Design the upper half of the robot's torso skin. X is from the middle, Y to the rear, Z up from the floor.

It meets the lower shell at Z 250, where the torso is 201 mm wide. It runs from Y -108 to about 245, and its top is at Z 373. The frame's upper tray lies at Z 346.3, with M3 nuts at X ±32, Y 82 and 222. The deck's foot, 124 mm wide, stands over them at Z 355, from Y 70 rearward, and brings 30 N of payload. Cables and air need a way through, 44 mm wide, Y 96 to 128.

The arms leave sideways at Y -14, Z 274; a liner and a dish, both separate, line each opening. Panes 129 mm wide and 1.5 mm thick cover the face, a panel 96 x 32 mm sits in the left flank on the seam, and a cover closes the rear.

White, splashes and knocks, 2,000 a year.

A large curved skin at 2,000 a year is a moulding, in white PC-ABS with 1.8 mm walls. It opens downward at its widest line, so the mould pulls upward with 1 degree of draft. The shoulder openings and the swept rear corners face sideways, and two slides form them. The openings are cut wide enough for the separate dishes.

The top is sunk to Z 355 for the deck's foot, with 0.6 mm of play at each side. Under it, four posts 7 mm across stand on the tray round the M3 screws, so the payload passes straight into the frame and does not bend the skin. The way for cables and air is cut between them.

The face's opening is smaller than its panes, which leaves a ledge for bonding. The panel in the flank gets a close-fitting cut-out. Raised fields on top and flanks stand 0.4 mm proud.

The part in CadQuery (millimetres):

```python
"""Back."""

import math
import cadquery as cq

SHOULDER_Y, SHOULDER_Z = -14, 274
SHEET = 2.28
WALL, TORSO_WALL, SEAM, FILM = 1.6, 1.8, 0.3, 0.05  # of the moulded covers; the gap between two of them; the adhesive under a pane
DRAFT = 1.5
RIB_DRAFT = 0.6
CLEAR = {2.5: 2.9, 3: 3.4, 4: 4.5}

TORSO_SEAM, TORSO_DRAFT = 250, 1
# y, half width, z from and to, fullness (above, below) the seam
TORSO_ROWS = [(-108, 67, 225, 279, (5, 4.5)), (-92, 74, 214, 304, (5.2, 4)), (-75, 80, 206, 324, (5, 3.6)), (-52, 86.5, 199, 342, (4.7, 3.2)), (0, 95.5, 191, 362, (4.2, 2.9)), (60, 99.5, 190, 371, (4.4, 2.8)),
              (130, 100.5, 196, 373, (4.7, 2.8)), (190, 99, 204, 372, (5, 2.8)), (240, 96, 215, 369, (5.4, 2.8)), (266, 93, 225, 367, (5.6, 2.8))]
BACK_END, BELLY_END = 245, 260  # where this shell and the lower one end at the rear; their edge sweeps forward at the seam
PANEL_STEP, BROW, FLANK = 0.4, (124, 16, 36, 318), (56, 346, 66)  # both panels stand proud by the step. Brow: width, rear end, corner and lower edge; flank: front end, upper and inner edge
FACE_OPENING = [(41, 240, 5), (43, TORSO_SEAM, 5), (31, 316, 13)]  # corner circles of its left half: x, z, radius; the panes cover it
VISOR_BACK = -40
SOCKET, LINER_X = [(16, 248, 27), (1.5, 284, 40), (4, 307, 28.5)], 62  # corner circles of its rear half: y from the shoulder, z, radius
SCOOP_X, SCOOP_TILT, SCOOP_RISE, SCOOP_HORNS = 90, 20, 19, (302, 273)  # the dish behind and over each socket: its floor's place at the shoulder's height, and lean; where its horns end
SCOOP = [(43, 69), (45.5, 69.5), (56.5, 69.5), (66.5, 71), (58, 63), (46, 47.5), (43, 44), (39, 40), (32, 36), (30, 40), (33, 50), (41, 61)]  # its radius on the floor and at the rise, every 30 degrees from the rear over the top
PORT_PANEL = (100, 196, 32)
PORT_X = 97.3
DECK_Y = (66, 266)
DECK_W = 132
DECK_Z = 393
DECK_FLOOR = 355
DECK_INSET = 4
HATCH = (44, 96, 128)  # the way for cables and air between torso and deck: width, y from and to
FRAME_TOP = 344
DECK_SCREWS = [(x, y) for x in (-32, 32) for y in (82, 222)]
TRAY_TOP = FRAME_TOP + SHEET
FAR = 500

FRONT = "XZ"  # sketch x and z; its normal is -y
SIDE = "YZ"  # sketch y and z; its normal is +x


def belt(circles, on="XY", offset=0):
    """The outline that a belt takes round circles (x, y, r), anticlockwise."""
    runs = []
    for (x0, y0, r0), (x1, y1, r1) in zip(circles, [*circles[1:], circles[0]]):
        way = math.atan2(y1 - y0, x1 - x0) - math.asin((r1 - r0) / math.hypot(x1 - x0, y1 - y0))
        runs.append([(x + r * math.sin(way), y - r * math.cos(way)) for x, y, r in ((x0, y0, r0), (x1, y1, r1))])
    outline = cq.Workplane(on).workplane(offset=offset).moveTo(*runs[0][0])
    for (_, b), (c, _) in zip(runs, [*runs[1:], runs[0]]):
        outline = outline.lineTo(*b)
        if math.dist(b, c) > 1e-6:
            outline = outline.tangentArcPoint(c, relative=False)
    return outline.wire()


def corners(x0, x1, y0, y1, r):
    return [(x0 + r, y0 + r, r), (x1 - r, y0 + r, r), (x1 - r, y1 - r, r), (x0 + r, y1 - r, r)]


def symmetric(circles):
    """From the circles of the half on +x."""
    return circles + [(-x, y, r) for x, y, r in circles[::-1]]


def lean(run, angle):
    return abs(run) * math.tan(math.radians(angle))


def prism(circles, z0, z1, on="XY"):
    return belt(circles, on, z0).extrude(z1 - z0)


def tapered(circles, z0, z1, angle=DRAFT, on="XY"):
    """The belt round the circles at z0, with draft toward z1; it widens if the angle is negative."""
    drawn_in = lean(z1 - z0, angle)
    far_end = [(x, y, r - drawn_in) for x, y, r in circles]
    return cq.Workplane(obj=cq.Solid.makeLoft([belt(circles, on, z0).val(), belt(far_end, on, z1).val()], True))


def from_the_side(points):
    """All across the torso."""
    return cq.Workplane(SIDE, origin=(-FAR, 0, 0)).polyline(points).close().extrude(2 * FAR)


def section(y, half, z0, z1, n, slope):
    """The outline across Y at y: z0 to z1 high, widest at the seam. n: 2 an ellipse, 3 full, 6 nearly square; (above, below). Both halves lean in from the seam by slope, the draft."""
    edges = []
    for high, power in zip((z1 - TORSO_SEAM, z0 - TORSO_SEAM), n):
        drawn_in = min(slope * abs(high), 0.6 * half)
        turns = [k * math.pi / 400 for k in range(401)]
        rise = [abs(math.sin(t)) ** (2 / power) if 0 < k < 400 else 0 for k, t in enumerate(turns)]
        fine = [cq.Vector(-(half - drawn_in * r) * math.copysign(abs(math.cos(t)) ** (2 / power), math.cos(t)), y, TORSO_SEAM + high * r) for t, r in zip(turns, rise)]
        run = [0]
        for a, b in zip(fine, fine[1:]):
            run.append(run[-1] + (b - a).Length)
        points = [fine[0]]
        for k in range(1, 14):
            s = run[-1] * k / 14
            i = sum(length <= s for length in run) - 1
            points.append(fine[i] + (fine[i + 1] - fine[i]) * ((s - run[i]) / (run[i + 1] - run[i])))
        points.append(fine[-1])
        ways = [cq.Vector(drawn_in, 0, way * high).normalized() * (run[-1] / 14) for way in (1, -1)]
        edges.append(cq.Edge.makeSpline(points, tangents=ways, parameters=list(range(15)), scale=False))
    return cq.Wire.assembleEdges(edges)


def rounded(s, toward, depth):
    """Rows that close the end s over depth, on the way to the next row: flat, with an edge of that radius."""
    out = []
    for f in (0.12, 0.2, 0.3, 0.4, 0.5, 0.6, 0.7, 0.8, 0.87, 0.93, 0.97, 0.99, 1):
        run, edge = depth * (1 - math.sqrt(1 - f * f)), depth * (1 - f)
        y, half, z0, z1 = (a + (b - a) * run / (toward[0] - s[0]) for a, b in zip(s[:4], toward))
        out.append((y, half - edge, z0 + edge, z1 - edge, s[4]))
    return out


def even(rows):
    """Rows at even steps, on curves that pass through the given ones and never overshoot them."""
    flat = [(*r[:4], *r[4]) for r in rows]
    steps = [math.hypot(b[0] - a[0], max(abs(v - u) for u, v in zip(a[1:4], b[1:4]))) for a, b in zip(flat, flat[1:])]
    rates = [[(v - u) / h for u, v in zip(a, b)] for a, b, h in zip(flat, flat[1:], steps)]
    slopes = [rates[0], *([2 * p * q / (p + q) if p * q > 0 else 0 for p, q in zip(a, b)] for a, b in zip(rates, rates[1:])), rates[-1]]
    out, count = [], min(max(round(sum(steps) / 10), 20), 40)
    for i in range(count):
        s, k = i * sum(steps) / (count - 1), 0
        while k < len(steps) - 1 and s > steps[k]:
            s, k = s - steps[k], k + 1
        t, h = s / steps[k], steps[k]
        r = [(1 + 2 * t) * (1 - t) ** 2 * a + t * (1 - t) ** 2 * h * p + t * t * (3 - 2 * t) * b + t * t * (t - 1) * h * q for a, b, p, q in zip(flat[k], flat[k + 1], slopes[k], slopes[k + 1])]
        out.append((*r[:4], (r[4], r[5])))
    return out


def torso_skin(wall=0.0):
    """A smooth solid along Y through the torso's rows, closed at the front. With wall: the room inside."""

    def moved_along(row, toward, run):
        part = run / (toward[0] - row[0])
        return (*(a + (b - a) * part for a, b in zip(row[:4], toward)), row[4])

    rows = list(TORSO_ROWS)
    if wall:
        near = [(rows[max(k - 1, 0)], rows[min(k + 1, len(rows) - 1)]) for k in range(len(rows))]
        rows = [(r[0], *(r[i] + (-1) ** i * wall * math.hypot(1, (b[i] - a[i]) / (b[0] - a[0])) for i in (1, 2, 3)), r[4]) for r, (a, b) in zip(rows, near)]
        rows[-1] = moved_along(rows[-1], rows[-2], 1)
    first = moved_along(rows[0], rows[1], wall)
    rows = even(rounded(first, rows[1], 9 + 0.25 * wall) + rows[1:])

    near = [(rows[max(k - 1, 0)], rows[min(k + 1, len(rows) - 1)]) for k in range(len(rows))]
    steep = [min(math.hypot(1, abs(b[1] - a[1]) / (b[0] - a[0])), 4) for a, b in near]
    body = cq.Solid.makeLoft([section(*r, lean(s, TORSO_DRAFT)) for r, s in zip(rows, steep)])

    # the flat that closes an end leans too
    y, lip = rows[0][0] + FILM, lean(150, RIB_DRAFT)
    low, high = TORSO_SEAM - 150, TORSO_SEAM + 150
    return cq.Workplane(obj=body).cut(from_the_side([(y, TORSO_SEAM), (y + lip, high), (y - 9, high), (y - 9, low), (y + lip, low)]))


def socket_outline(x0):
    """It widens outward."""
    circles = [(SHOULDER_Y + y, z, r + (x0 - LINER_X) * lean(1, TORSO_DRAFT)) for y, z, r in symmetric(SOCKET)]
    return tapered(circles, x0, 130, -TORSO_DRAFT, SIDE)


tilt = math.radians(SCOOP_TILT)
SCOOP_FLOOR = cq.Plane(origin=(SCOOP_X, SHOULDER_Y, SHOULDER_Z), xDir=(0, 1, 0), normal=(math.cos(tilt), 0, math.sin(tilt)))


def dish(wall):
    """The crescent behind and over the left socket; the arm swings up into it. It flares most toward the rear."""
    rims = []
    for rise in (-wall, 3 * SCOOP_RISE):
        points = []
        for k, (low, high) in enumerate(SCOOP):
            slope = (high - low) / SCOOP_RISE
            r, angle = low + slope * rise + wall * math.hypot(1, slope), math.radians(30 * k)
            points.append((r * math.cos(angle), r * math.sin(angle)))
        rim = cq.Workplane(SCOOP_FLOOR).workplane(offset=rise).spline(points, periodic=True, parameters=list(range(13)), makeWire=True)
        rims.append(rim.val())
    return cq.Workplane(obj=cq.Solid.makeLoft(rims, True))


def horns(grow=0):
    """Above the ends of the crescent."""
    front, rear = (z - grow for z in SCOOP_HORNS)
    return from_the_side([(-FAR, front), (SHOULDER_Y - 20, front), (SHOULDER_Y + 20, rear), (FAR, rear), (FAR, FAR), (-FAR, FAR)])


def deck_recess(wall):
    return tapered(corners(DECK_INSET - DECK_W / 2 - 0.6 - wall, DECK_W / 2 - DECK_INSET + 0.6 + wall, DECK_Y[0] - 0.5 - wall, 320, 22 + wall), DECK_FLOOR - wall, DECK_Z, -DRAFT)


def rear_end(y):
    """Behind a plane that leans forward from the seam."""
    return from_the_side([(y + lean(150, 3), TORSO_SEAM - 150), (FAR, TORSO_SEAM - 150), (FAR, TORSO_SEAM + 150), (y - lean(150, 3), TORSO_SEAM + 150)])


# the skin, with its raised panels
wide, rear, corner, low = BROW
front, top, inner = FLANK
brow = tapered(corners(-wide / 2, wide / 2, VISOR_BACK - 20, rear, corner), low, DECK_Z)
flank = prism([(front + 2, TORSO_SEAM - 20, 2), (300, TORSO_SEAM - 20, 2), (300, top - 2, 2), (front + 14, top - 8, 8)], inner, 120, SIDE)
panels = brow.union(flank).union(flank.mirror("YZ"))
skin = torso_skin().union(torso_skin(-PANEL_STEP).intersect(panels)).cut(deck_recess(0)).cut(rear_end(BACK_END))

# the room inside, round the posts of the deck's screws
post_height = DECK_FLOOR - TRAY_TOP
post = cq.Solid.makeCone(7 / 2, 7 / 2 + lean(post_height, RIB_DRAFT), post_height)
posts = cq.Workplane("XY", origin=(0, 0, TRAY_TOP)).pushPoints(DECK_SCREWS).eachpoint(lambda loc: post.moved(loc), True)
room = torso_skin(TORSO_WALL).cut(deck_recess(TORSO_WALL)).cut(rear_end(BACK_END - TORSO_WALL)).cut(posts)

# openings
beyond = cq.Workplane("XY", origin=(0, 0, TORSO_SEAM + SEAM / 2)).rect(2 * FAR, 2 * FAR).extrude(-FAR)
pelvis = prism(symmetric([(86, TORSO_SEAM - 10, 7), (80, 300, 11.6), (60, 322, 30.6)]), -FAR, 14 - BACK_END, FRONT)
# behind the shells' swept edge
waist = prism([(BACK_END - 6, TORSO_SEAM, 9), (BACK_END + 2, TORSO_SEAM - 9, 8), (BELLY_END + 20, TORSO_SEAM - 26, 4), (BELLY_END + 20, TORSO_SEAM + 40, 4), (BACK_END + 4, TORSO_SEAM + 20, 4)], -FAR, FAR, SIDE)
hatch = prism(corners(-HATCH[0] / 2, HATCH[0] / 2, HATCH[1], HATCH[2], 8), TRAY_TOP, DECK_Z)
face_opening = prism(symmetric(FACE_OPENING), 50, 140, FRONT)

y0, y1, tall = PORT_PANEL
turn = math.radians(1)
PORT_PLANE = cq.Plane(origin=(PORT_X, (y0 + y1) / 2, TORSO_SEAM + tall / 2), xDir=(-math.sin(turn), math.cos(turn), 0), normal=(math.cos(turn), math.sin(turn), 0))
port = prism(symmetric([((y1 - y0) / 2 - 1, 1 - tall / 2, 1), ((y1 - y0) / 2 - 7, tall / 2 - 5, 5)]), -6, 40, PORT_PLANE).union(prism(corners(-48, 48, -20, -15, 1), -6, 40, PORT_PLANE))

socket = socket_outline(LINER_X - 14).union(dish(WALL + FILM).intersect(horns(FILM)))
screw_holes = cq.Workplane("XY", origin=(0, 0, TRAY_TOP)).pushPoints(DECK_SCREWS).circle(CLEAR[3] / 2).extrude(DECK_Z - TRAY_TOP)

result = (
    skin.cut(room)
    .cut(beyond)
    .cut(pelvis)
    .cut(waist)
    .cut(hatch)
    .cut(face_opening)
    .cut(port)
    .cut(screw_holes)
    .cut(socket)
    .cut(socket.mirror("YZ"))
)
```
